Upright fins stand on the wing tips of a foam survey aircraft and get knocked at landings. Both foam ends, the tip's and the fin's, need a firm face to meet on.

- Four plates an aircraft, one on each foam end: 8,000 a year.
- Both ends have the same symmetrical streamlined section, 190 mm long and 20 mm at its thickest. The plate must end flush with it.
- Two carbon rods, 3 mm in diameter, pass through on the section's centre line, 75 and 135 mm from its tail. They sit tightly in the foam on both sides, and their places there vary by up to 0.2 mm.
- The fin's side load is about 4 N at 80 km/h and acts about 50 mm above the joint. The rods reach 12 mm into the tip's foam and 25 mm into the fin's.
- Little weight may be added so far out.

The 4 N bends the joint with 4 × 50 = 200 N mm. Light foam crushes at about 0.2 N/mm², so in the tip the two rods resist only about 2 × 0.2 × 3 × 12² / 4 = 43 N mm. They place the fin, and the glued faces must carry the load. With the section's modulus of about 6,400 mm³ that is 200 / 6,400 = 0.03 N/mm², which the foam bears easily if the faces are glued all over. The plate has to spread glue, this load and knocks over the foam's end. Plywood 1.5 mm thick does that at little weight and takes glue well on both faces. A laser cuts it flat from sheet, so 8,000 a year need no tool.

The outline is the section itself. Because that is symmetrical, one plate fits left and right, tip and fin, and can't be fitted the wrong way up.

The two holes are 3.4 mm, which leaves 0.2 mm all round a 3 mm rod. The foam sockets decide where the rods stand. Close holes in the plates would fight them and keep the faces from closing.

The model, in CadQuery:

```python
"""Tip plate."""

import math
import cadquery as cq

EDGE = 2  # half the trailing edge
TIP_CHORD = 190
TIP_HALF = 9.5
TIP_PLY = 1.5
DOWEL_D = 3
DOWEL_PLAY = 0.4
DOWEL_XS = (75, 135)


def ordinate(t, height, crest, edge):
    """Height of the skin over the chord at the fraction t of it."""
    return height * math.sqrt(100 * t / crest) * (100 * (1 - t) / (100 - crest)) ** ((100 - crest) / crest / 2) + edge * t


def aerofoil(nose, tail, half, crest=30, edge=EDGE):
    """A streamlined symmetrical section with a blunt, slightly crowned trailing edge."""
    fractions = [(1 - math.cos(math.radians(9 * k))) / (1 - math.cos(math.radians(144))) for k in range(17)]
    top = [(nose - t * (nose - tail), -ordinate(t, half, crest, edge)) for t in fractions]
    bottom = [(x, -y) for x, y in top]
    return (
        cq.Workplane("XY")
        .spline(top[::-1] + bottom[1:], parameters=list(range(33)))
        .spline([bottom[-1], (tail - 0.06 * edge, 0), top[-1]], parameters=[0, 1, 2])
        .close()
    )


plate = (
    aerofoil(TIP_CHORD, 0, TIP_HALF)
    .extrude(TIP_PLY)
    .faces(">Z")
    .workplane(origin=(0, 0, 0))
    .pushPoints([(x, 0) for x in DOWEL_XS])
    .hole(DOWEL_D + DOWEL_PLAY)
)

result = plate
```
